End play in a hand-cranked worm drive shows up directly as error in the angle, so this part must take the worm's pull and stay flat. It runs against the end face of a fixed cast-iron sleeve, 34 mm across with a 16 mm bore, inside a 34 mm collar. The shaft's 15.96 mm journal reaches 3.5 mm past that face, then an undercut and an M16 thread follow. A nut 24 mm across flats sets the play to 0.01 mm. A 2 mm pin in the shaft, centred 1.5 mm from the face, reaches to 10 mm radius and must turn the part. The load is 280 N, with oil and hand speed. We need 1,500 a year.

The nut has to press on the washer before it meets the end of the journal, so the washer is 4 mm thick against the journal's 3.5 mm. It is 30 mm across, which clears the collar by 2 mm all round. The pressure on the sleeve is only about 280 N/430 mm² = 0.65 MPa.

The bore is 16.1 mm. A round-ended notch 2.5 mm wide reaches to 11 mm radius and fits over the pin. The washer then turns with the shaft and rubs on the sleeve, where the oil is, and does not drag on the nut and upset its setting.

With 0.01 mm of play, the faces must be flat and parallel. The washer is turned from 100Cr6, notched, hardened to 60 HRC and ground on both faces.

The part in OpenSCAD (millimetres):

```openscad
// Thrust washer. Hard, with ground faces; the pin in its notch turns it with the shaft.

$fn = 96;

EDGE = 0.5;
THRUST_D = 30;
THRUST_BORE = 16.1;
THRUST_T = 4;
THRUST_NOTCH = [2.5, 11];  // width, reach from the axis

eps = 0.01;


// A ring about Z with all four edges chamfered
module ring(outside, bore, length, edge = EDGE) {
    rotate_extrude()
        polygon([
            [bore / 2 + edge, 0],
            [outside / 2 - edge, 0],
            [outside / 2, edge],
            [outside / 2, length - edge],
            [outside / 2 - edge, length],
            [bore / 2 + edge, length],
            [bore / 2, length - edge],
            [bore / 2, edge]
        ]);
}


// A slot with round ends, from the origin along +x
module slot(reach, width) {
    hull()
        for (x = [width / 2, reach - width / 2])
            translate([x, 0])
                circle(d = width);
}


difference() {
    ring(THRUST_D, THRUST_BORE, THRUST_T);
    translate([0, 0, -eps])
        linear_extrude(THRUST_T + 2 * eps)
            slot(THRUST_NOTCH[1], THRUST_NOTCH[0]);
}
```
